A sample box on a rover's deck is open at the rear, so that its sliding lid can be put in, and needs a wall there: one a year. The box is 246 mm wide and 84 mm high, with pilot holes for 2.9 mm tapping screws at 119 mm to each side of its middle, 20 and 62 mm above its base. The lid runs 77 to 80 mm above the base and shuts against this wall with up to 10 N, and the next fitting on the deck starts 8 mm behind the box.

The wall closes the box, stops the lid and has only 8 mm of depth to do it in. A flat plate is enough, and PETG printed flat gives it without any tool.

It is 6 mm thick, as wide as the box and 88 mm high, so the lid meets it 8 mm below its upper edge. Ten newtons is a light push for a plate held at four corners.

The screw heads would stand 2.4 mm proud, more than the 2 mm that the plate leaves free behind it. Each hole therefore has a counterbore 6.2 mm wide and 3 mm deep, which hides the head and leaves 3 mm of plate under it. That is enough, as the screws only hold the wall in place. The counterbores face up in the printer, so they need no support.

The model, in build123d:

```python
"""Box back. y is the height above the box's base; z = 0 is the outer face, with the counterbores, and is turned up for printing."""

from build123d import *

BOX = (246, 164, 84)
BOX_BACK_T = 6
BACK_SCREWS = (20, 62)
SIDES = (-1, 1)
CUT = Mode.SUBTRACT


def rounds(d, z0, z1, places=((0, 0),), mode=Mode.ADD):
    """Round bosses or holes along z."""
    with Locations(*[(x, y, (z0 + z1) / 2) for x, y in places]):
        Cylinder(d / 2, z1 - z0, mode=mode)


def pad(x0, x1, y0, y1, z0, z1, r=0, mode=Mode.ADD):
    """A rectangular pad or pocket along z, with corner radius r."""
    with BuildSketch(Plane.XY.offset(z0)) as sketch:
        with Locations(((x0 + x1) / 2, (y0 + y1) / 2)):
            RectangleRounded(x1 - x0, y1 - y0, r) if r else Rectangle(x1 - x0, y1 - y0)
    extrude(sketch.sketch, z1 - z0, mode=mode)


BACK_SCREW_AT = [(s * (BOX[0] / 2 - 4), z) for s in SIDES for z in BACK_SCREWS]

with BuildPart() as part:
    pad(-BOX[0] / 2, BOX[0] / 2, 0, BOX[2] + 4, 0, BOX_BACK_T, 2)
    rounds(3.3, 0, BOX_BACK_T, BACK_SCREW_AT, CUT)
    rounds(6.2, 0, 3, BACK_SCREW_AT, CUT)

result = part.part
```
